Design the wheel centre for a small robot; its outer face is the one people see. Take z from the tyre's middle plane, outward.

The rubber tyre is 14 mm wide, with a 22 mm bore and a groove in the middle, 24.6 mm across and 7 mm wide. It should sit stretched by about 1 mm. Nothing may stand out past the tyre's outer face at z 7.

The steel axle has a shoulder at z -10, then a 7 mm seat with a 0.6 mm pitch knurl, 3.18 to 3.3 mm over its crests, then a 2.6 mm tip that ends at z 3. A fixed bearing tube ends at z -10.5. The wheel is pressed on and must pass 0.3 N m if it jams. It carries 2.5 N, plus 2 N sideways in turns. Yearly need: 4,000.

The press fit chooses the material: nylon lets the knurl bite without cracking. The bore is 2.98 mm over the seat, then narrows with its draft from 2.76 to 2.65 mm, where the axle's tip guides the rim once the knurl is about 1 mm in. About 16 ridges biting 0.1 mm deep over 7 mm give 11 mm², and 0.3 N m loads them to some 17 MPa.

The hub is 7 mm across and starts at z -10, against the shoulder and 0.5 mm clear of the tube.

The barrel is 23 mm across, with a wall of about 1.3 mm at its back. A rib 25.6 mm across and 7 mm wide fills the tyre's groove, so side loads can't walk the tyre off. The mould parts and is gated on this rib, where the tyre hides the marks.

Five ridged spokes join hub and barrel near the outer face. They narrow toward the barrel. The hub's cap ends at z 6.6, inside the tyre's face. The rim is painted light grey with the bore masked.

CAD program (CadQuery, mm):

```python
"""Rim."""

import math
import cadquery as cq

RIM_D, RIM_W, RIM_RING_ID, RIM_BARREL_ID = 23, 14, 18, 20
RIM_RIB_D, RIM_RIB_W = 25.6, 7  # lies in a groove in the tyre's bore
SPOKES, SPOKE_BACK, SPOKE_ROOT_W, SPOKE_TIP_W, SPOKE_SIDE, SPOKE_RIDGE = 5, 3, 5.6, 2.4, 1.3, 3.2
HUB_D, HUB_CAP_D, HUB_CAP_Z = 7, 4.4, 6.6
TRACK = 146
CLUSTER_L = 8.5
IDLER_L = 5.1
AXLE_L = 48
SEAT_L = 13
SEAT_BORE = 2.98
TIP_D = 2.6
TIP_L = 6
LEAD_IN = 0.3
END_PLAY = 0.2
CASE_Y = 25.5
DRAFT = 1
BOSS_DRAFT = 0.5
PIN_BOSS_H = 1.5
FIRST_Z = PIN_BOSS_H + END_PLAY
SECOND_Z = FIRST_Z + IDLER_L + END_PLAY
GEAR_END = SECOND_Z + CLUSTER_L
WHEEL_Z = TRACK / 2 - CASE_Y
HUB_BACK = GEAR_END + AXLE_L - 2 * SEAT_L - WHEEL_Z


def lean(length, angle=DRAFT):
    return length * math.tan(math.radians(angle))


def turned(points):
    """A solid turned about Z from (radius, z) points."""
    return cq.Workplane("XZ").polyline(points).close().revolve(360, (0, 0, 0), (0, 1, 0))


def spoke_profile(w):
    return [(-w / 2, SPOKE_BACK), (w / 2, SPOKE_BACK), (w / 2 - 0.1, SPOKE_BACK + SPOKE_SIDE),
            (0, SPOKE_BACK + SPOKE_RIDGE), (0.1 - w / 2, SPOKE_BACK + SPOKE_SIDE)]


r, back = RIM_D / 2, 1 - RIM_W / 2
rim = turned([
    (RIM_RING_ID / 2, SPOKE_BACK), (RIM_BARREL_ID / 2, SPOKE_BACK), (RIM_BARREL_ID / 2 + 0.2, back),
    (r - 0.05, back), (r, -RIM_RIB_W / 2), (RIM_RIB_D / 2 - 0.1, -RIM_RIB_W / 2),
    (RIM_RIB_D / 2, 0), (RIM_RIB_D / 2 - 0.1, RIM_RIB_W / 2), (r, RIM_RIB_W / 2),
    (r - 0.05, RIM_W / 2), (RIM_RING_ID / 2 + 0.2, RIM_W / 2),
])
rim = rim.faces(">Z").edges().fillet(0.5)

# Five ridged spokes that narrow toward the ring
spoke = (
    cq.Workplane("YZ", origin=(1, 0, 0))
    .polyline(spoke_profile(SPOKE_ROOT_W)).close()
    .workplane(offset=RIM_BARREL_ID / 2 - 0.2 - 1)
    .polyline(spoke_profile(SPOKE_TIP_W)).close()
    .loft(ruled=True)
)
for i in range(SPOKES):
    rim = rim.union(spoke.rotate((0, 0, 0), (0, 0, 1), i * 360 / SPOKES))

hub = turned([
    (0, HUB_BACK), (HUB_D / 2 - lean(SPOKE_BACK - HUB_BACK, BOSS_DRAFT), HUB_BACK), (HUB_D / 2, SPOKE_BACK),
    (HUB_CAP_D / 2 + 0.4, SPOKE_BACK), (HUB_CAP_D / 2 - 0.2, HUB_CAP_Z), (0, HUB_CAP_Z),
])
dimple = turned([(0, HUB_CAP_Z - 0.6), (0.6, HUB_CAP_Z - 0.6), (1, HUB_CAP_Z), (0, HUB_CAP_Z)])

# The axle's seat, with a lead-in at its mouth and a drafted hole for the tip
seat_end = HUB_BACK + SEAT_L - TIP_L + LEAD_IN
tip_end = HUB_BACK + SEAT_L + 0.8
tip_r = (TIP_D + 0.05) / 2
bore = turned([
    (0, HUB_BACK), (SEAT_BORE / 2 + LEAD_IN / 2, HUB_BACK), (SEAT_BORE / 2, HUB_BACK + LEAD_IN),
    (SEAT_BORE / 2, seat_end), (tip_r + lean(tip_end - seat_end, BOSS_DRAFT), seat_end),
    (tip_r, tip_end), (0, tip_end),
])

result = rim.union(hub).cut(dimple).cut(bore)
```
